In our microplate shaker three crank posts move one plate on a 1.5 mm circle without turning it, and four pillars on the plate carry the platform above. We need that plate, 600 a year.

Datum: its underside, midway between the front posts; x to the right, y to the rear.

- Posts at (±52, 0) and (0, 90), each in a 608 bearing, 8 x 22 x 7 mm, from height 0 to 7. A 12 mm washer and a screw head stand on each post, up to height 10.2.
- Pillars, 12 mm across with M5 threads, stand at height 10 at (±77, -55.75) and (±77, 124.25).
- A motor, 42 mm across, stands beside the plate at (-96, 64), from height 0 up.

The posts' spacing is fixed by a bearing block, and errors make the drive bind. Everything that orbits, 3.6 kg loaded, is accelerated at 12.9 m/s², so weight counts. A careless 100 N pull forwards on the platform, 115 mm above the plate, loads a front pillar with up to 41 N and a post's bearing with 130 N along its axis.

Every gram of this plate is shaken, so it is 10 mm aluminium, cut by laser to three bearing eyes, the bars between them and an arm to each pillar. It weighs about 0.33 kg. Steel would add 0.6 kg, or 0.6 x 12.9 = 8 N of shaking force. A full rectangle out to the pillars would also run into the motor.

The three seats are bored in one set-up, so their spacing matches the bearing block. They are 21.99 mm wide and 7 mm deep, from below, with a 0.4 mm chamfer to start the ring. Above them a 3 mm lip holds the outer ring, and its 18 mm hole clears the post's washer.

A pull on the platform can draw a bearing out downwards. Two M3 holes beside each seat therefore take screws and washers that hold the ring. The eyes are 38 mm across to leave 3.5 mm of metal outside these holes.

The arms are 22 mm wide. At the front, 41 N x 42 mm on 367 mm³ gives 5 MPa. Pillar screws pass through 5.5 mm holes.

The part in OpenSCAD (millimetres):

```openscad
// Drive plate. Three bearing eyes in a triangle, and an arm to each pillar.
// The origin is 125.75 mm in front of the brief's datum, at the same height.

$fn = 96;
eps = 0.01;

SIDES = [-1, 1];
CLEAR_5 = 5.5;  // clearance hole
THROW = 0.75;
SHAFTS = [[0, 215], [-52, 125], [52, 125]];
POST_BEARING = [8, 22, 7];  // bore, outside diameter, width
// the outer rings in their seats
TIGHT = 0.01;
LEAD_IN = 0.4;
PLATE_T = 10;
POSTS = [for (p = SHAFTS) p + [0, THROW]];
POST_KEEPERS = [for (p = POSTS, s = SIDES) p + [s * (POST_BEARING[1] / 2 + 3), 0]];
SLIDE_X = 77;
SLIDE_Y = 48;
PILLAR_AT = [22, 202];
PILLARS = [for (s = SIDES, y = PILLAR_AT) [s * SLIDE_X, SLIDE_Y + y]];

sides = [for (i = [0:2]) [POSTS[i], POSTS[(i + 1) % 3]]];
arms = [
    [POSTS[1], PILLARS[0]],
    [POSTS[0], PILLARS[1]],
    [POSTS[2], PILLARS[2]],
    [POSTS[0], PILLARS[3]]
];

module slot(a, b, width) {
    hull()
        for (p = [a, b])
            translate(p) circle(d = width);
}

module outline() {
    for (link = concat(sides, arms))
        slot(link[0], link[1], 22);
    for (p = POSTS)
        translate(p) circle(19);
}

// A bearing seat, open at the underside, with a lead-in and a through bore
module bearing_seat() {
    r = (POST_BEARING[1] - TIGHT) / 2;
    translate([0, 0, -eps]) {
        cylinder(r = 9, h = PLATE_T + 2 * eps);
        cylinder(r = r, h = POST_BEARING[2] + eps);
        cylinder(r1 = r + LEAD_IN + eps, r2 = r, h = LEAD_IN + eps);
    }
}

difference() {
    linear_extrude(PLATE_T) outline();
    for (p = POSTS)
        translate(p) bearing_seat();
    for (p = POST_KEEPERS)
        translate([p[0], p[1], -eps]) cylinder(d = 3, h = 6.5 + eps);
    for (p = PILLARS)
        translate([p[0], p[1], -eps]) cylinder(d = CLEAR_5, h = PLATE_T + 2 * eps);
}
```
